This cover closes the greased gear case of a small robot's left track drive. x runs outward from the robot's mid-plane, y rearward, z up from the floor; mm.

- The case's rim lies at x 7.5. Its inside has radius 11.55 round the big gear's axis (y 18, z 22), 8 round the motor's (7.9, 30.5), and 3.2 round a nose from (18, 9.2) to (18, 15.6). Walls: 1.1, at the nose 0.8.
- Big gear: tip radius 11.1, x 4.6 to 7.2. Motor pinion: tip radius 2.9, x 4.6 to 7.6. Drive shaft's gear, in the nose at (18, 9.2): tip radius 2.9, x 7.8 to 11.
- The big gear's 2 mm pin ends free at x 3. Steady it against about 10 N of tooth load at the motor's peak, and limit the gear's end play.
- Screw pilots for 2 mm screws at (28.5, 32.5) and (5.2, 14.5).
- A circuit board, its top at z 12.3, needs backing near y 5 when a finger pushes it up.
- Stay beyond x 1.
- Hair and dust outside; 100,000 a year.

The cover has to seal, clear the gears and hold a pin's end in place, which calls for a stiff, tough moulding. I use PC-ABS, 1.1 mm thick.

It lies flat on the rim over the nose, 0.3 mm clear of the drive shaft's gear, and beside the pinion. Over the big gear and pinion it is dished to x 4.2 inside, 0.4 mm clear of their faces. The dish follows the two gears as a pear, radius 11.55 and 3.6, so it takes no more room than they need.

A boss at the big gear's axis has a 2.1 mm bore that takes the last 1.4 mm of the pin. Its end stands 0.2 mm from the gear and sets the end play. A half-round lip, 1 mm high, fits inside the case round the motor with 0.05 mm of play. Lip and pin together locate the cover.

Two lugs of 2.2 mm radius carry the screws. The lower one ends at z 12.3, just on the circuit board, and so backs it.

The model, in CadQuery:

```python
"""Left gear cover. Flat over the nose and the motor's screws, dished over the big wheel and its pinion."""

import math
import cadquery as cq

CLEAR_D = 2.3
BELT_R = 9.2
SPROCKET = (18, BELT_R)
RUN_PLAY = 0.1
END_PLAY = 0.2
MODULE = 0.4
PINION_TEETH = 12
WHEEL_TEETH = 54
MIDDLE_TEETH = 20
MIDDLE_FROM, MOTOR_FROM, MOTOR_LEAN = MODULE * (PINION_TEETH + MIDDLE_TEETH) / 2, MODULE * (PINION_TEETH + WHEEL_TEETH) / 2, 50
MIDDLE, COMPOUND = ((SPROCKET[0], SPROCKET[1] + k * MIDDLE_FROM) for k in (1, 2))


def at(axle, r, turn):
    """The point at r from an axle, turned from the line between the compound gear and the motor."""
    angle = math.radians(MOTOR_LEAN + turn)
    return axle[0] - r * math.sin(angle), axle[1] + r * math.cos(angle)


MOTOR = at(COMPOUND, MOTOR_FROM, 0)
WHEEL_GEAR_X = (4.6, 7.2)
THRUST_D = 3.8
DOWEL_D = 2
GEAR_PIN = (3, 10)
DIE_DRAFT = 1.2
CASE_X, CASE_R, CASE_WALL, NOSE_R = 7.5, (11.55, 8), 1.1, (3.2, 4)
COVER_T, COVER_FLOOR_X, COVER_PINION_R, COVER_LUG_R = 1.1, 4.2, 3.6, 2.2
COVER_SCREWS = ((28.5, 32.5), (5.2, 14.5))  # the lower lug backs the circuit board when a finger pushes it up


def side(x):
    return cq.Workplane("YZ", origin=(x, 0, 0))


def posts(spots, d, root, end):
    """Round posts or holes."""
    return side(root).pushPoints(spots).circle(d / 2).extrude(end - root)


def pear(x, big, small):
    """Seen from the side: a circle round the compound gear, one round the motor's shaft, and their tangents."""
    touch = math.degrees(math.acos((big - small) / MOTOR_FROM))
    return (
        side(x)
        .moveTo(*at(COMPOUND, big, touch))
        .threePointArc(at(COMPOUND, big, 180), at(COMPOUND, big, -touch))
        .lineTo(*at(MOTOR, small, -touch))
        .threePointArc(at(MOTOR, small, 0), at(MOTOR, small, touch))
        .close()
    )


def slot(x, start, end, r, amount):
    """A slot that runs from one centre to the other."""
    dy, dz = end[0] - start[0], end[1] - start[1]
    return (
        side(x)
        .center((start[0] + end[0]) / 2, (start[1] + end[1]) / 2)
        .slot2D(math.hypot(dy, dz) + 2 * r, 2 * r, math.degrees(math.atan2(dz, dy)))
        .extrude(amount)
    )


face = CASE_X - COVER_T

# round the big wheel and the motor's screws, with a nose round the drive shaft's head
cover = pear(CASE_X, *(r + CASE_WALL for r in CASE_R)).extrude(-COVER_T)
cover = cover.union(slot(CASE_X, SPROCKET, MIDDLE, NOSE_R[1], -COVER_T))
for screw in COVER_SCREWS:
    cover = cover.union(slot(CASE_X, COMPOUND, screw, COVER_LUG_R, -COVER_T))

dish = pear(face, CASE_R[0] + CASE_WALL - RUN_PLAY, COVER_PINION_R + CASE_WALL - RUN_PLAY)
cover = cover.union(dish.extrude(COVER_FLOOR_X - CASE_X, taper=DIE_DRAFT))
hollow = pear(CASE_X, CASE_R[0], COVER_PINION_R)
cover = cover.cut(hollow.extrude(COVER_FLOOR_X - CASE_X, taper=DIE_DRAFT))

# this lip and the gear pin locate it
lip_r, lip_inner_r = CASE_R[1] - 0.05, CASE_R[1] - 1.05
lip = (
    side(CASE_X)
    .moveTo(*at(MOTOR, lip_r, -90))
    .threePointArc(at(MOTOR, lip_r, 0), at(MOTOR, lip_r, 90))
    .lineTo(*at(MOTOR, lip_inner_r, 90))
    .threePointArc(at(MOTOR, lip_inner_r, 0), at(MOTOR, lip_inner_r, -90))
    .close()
    .extrude(1)
)
cover = cover.union(lip)

cover = cover.union(posts([COMPOUND], THRUST_D + 0.6, GEAR_PIN[0] - 1.2, WHEEL_GEAR_X[0] - END_PLAY))
cover = cover.cut(posts([COMPOUND], DOWEL_D + RUN_PLAY, GEAR_PIN[0] - END_PLAY, WHEEL_GEAR_X[0]))
cover = cover.cut(posts(COVER_SCREWS, CLEAR_D, face, CASE_X))

result = cover
```
